Two battery packs ride side by side on top of a drone's spray tank. Each is 195 x 78 x 68 mm and weighs about 2 kg. They need a flat support to which they can be strapped with 25 mm webbing and from which they can be swapped in the field.

Measured from the centre of the tank's flat deck, x across and y along the packs, threaded M3 inserts sit at (±62, ±92). Spacers 4 mm high stand on them, so that webbing can pass underneath. The deck is a recess 172 mm wide and 236 mm long with 20 mm corner radii. M3 x 12 countersunk screws are in stock.

Landings reach three times the weight. The packs' soft wrapping must not meet a screw head, and a damaged pack must not rest on a metal surface. Spray and rinse water collect here. 300 a year.

Insulation and wet conditions point to phenolic laminate: it does not conduct, does not corrode, and is routed from flat sheet without a tool. The sheet is 2.5 mm thick.

Two 78 mm packs make 156 mm, so the tray is 160 mm wide. Its 212 mm length supports the packs fully and fits the recess. The four screws are countersunk; their heads, about 1.9 mm high, end just below the surface. Through tray and spacer they reach 5.5 mm into the inserts.

Ten slots of 28 x 3.5 mm take the webbing: double rows at both sides, where a strap can be threaded back on itself, and one pair on the centre line between the packs. Eighteen slanting slots, 52 x 6 mm, remove about 16% of the weight and let water through.

In a hard landing the tray may bend down onto the tank deck, 4 mm below, which then helps to carry the packs.

The part in CadQuery (millimetres):

```python
"""Battery tray."""

import cadquery as cq

M3_CLEAR = 3.2
M3_SINK = 6.8
PLATE = 2.5
TRAY, TRAY_HOLES = (160, 212), (62, 92)


def four(x, y):
    return [(x, y), (-x, y), (-x, -y), (x, -y)]


tray = cq.Workplane("XY").box(*TRAY, PLATE, centered=(True, True, False)).edges("|Z").fillet(4)
for side in (-1, 1):
    tray = (
        tray.pushPoints([(side * 36, 16 * i) for i in range(-4, 5)])
        .slot2D(52, 6, side * 25)
        .cutBlind(PLATE)
    )
tray = (
    tray.pushPoints(four(TRAY[0] / 2 - 5.5, 35) + four(TRAY[0] / 2 - 12.5, 35) + [(0, -35), (0, 35)])
    .slot2D(28, 3.5, 90)  # for the battery straps
    .cutBlind(PLATE)
)
tray = (
    tray.faces(">Z")
    .workplane(origin=(0, 0, PLATE))
    .pushPoints(four(*TRAY_HOLES))
    .cskHole(M3_CLEAR, M3_SINK, 90)
)

result = tray
```
